For safety, a transformer's core must be earthed to its steel case, and this part makes that connection; 3,000 a year are needed. Take as datum the line where the plane of the core's underside meets the inner face of the case's back: the core's rear face is 6.7 mm forward of it, and an M6 bolt comes through a 6.6 mm hole in the back 59.7 mm below it, with a flange nut 14.2 mm across. The back is painted, but masked to leave bare steel round the bolt. The part also sets the core's distance from the back while resin is poured round it, down to 9.7 mm below the core. The core's height may be off by 1.5 mm either way, the spacers that centre it let it sit 1 mm to either side, and a fault may send 1.2 kA through the part for 0.1 s.

An L-shaped strap does both jobs: its foot is welded under the core and its leg lies flat on the back. I cut it by laser from 1.52 mm galvanised DX51D and bend it once. The steel welds to the core once the zinc is ground off there, as zinc gives off harmful fumes and makes the welds porous; the rest of the zinc protects the leg where it leaves the resin.

The foot is 25 mm long, so 18 mm of it lies under the core for the welds. The leg is 70 mm and carries the bolt hole 59.7 mm down. That hole is 9 mm, which gives the M6 bolt 1.5 mm every way, and the bolt's hole in the back gives it 0.3 mm more. The core's height and sideways play together need √(1.5² + 1²) = 1.8 mm, so the bolt just passes, and the nut's flange still covers the strap's hole.

At 20 mm wide, the weakest section is beside the hole: (20 - 9) × 1.52 = 16.7 mm². There 1.2 kA is 72 A/mm², which warms the steel by only about 20 K in 0.1 s.

CAD program (OpenSCAD, mm):

```openscad
// Bonding strap.

$fn = 96;

// 16 and 13 gauge steel; inside radius of every bend
T = 1.52;
CAP_T = 2.28;
BEND_R = 1.5;
HEIGHT = 278;
STUD_Z = 35;
// its leg sets the core off the back
STRAP_W = 20;
STRAP_FOOT = 25;
STRAP_LEG = 70;
STRAP_HOLE_D = 9;  // takes up the play of the spacers and the scatter in the core's height
TONGUE = 57;
SPACER = 10;
CORE_Z = HEIGHT - CAP_T - SPACER - 1.5 * TONGUE;
CORE_BOTTOM = CORE_Z - 1.5 * TONGUE;
eps = 0.01;

// Section of a sheet of thickness t: a foot to the left and a leg down,
// with the outer faces meeting at the origin.
module bent(foot, leg, t) {
    c = -(t + BEND_R);  // centre of the bend, in x and y
    step = 360 / $fn;
    polygon(concat(
        [for (a = [0 : step : 90]) [c + (BEND_R + t) * cos(a), c + (BEND_R + t) * sin(a)]],
        [[-foot, 0], [-foot, -t]],
        [for (a = [0 : step : 90]) [c + BEND_R * sin(a), c + BEND_R * cos(a)]],
        [[-t, -leg], [0, -leg]]
    ));
}

module strap() {
    difference() {
        rotate([90, 0, 90])
            linear_extrude(STRAP_W, center = true)
                bent(STRAP_FOOT, STRAP_LEG, T);
        translate([0, eps, STUD_Z - CORE_BOTTOM])
            rotate([90, 0, 0])
                cylinder(d = STRAP_HOLE_D, h = T + 2 * eps);
    }
}

strap();
```
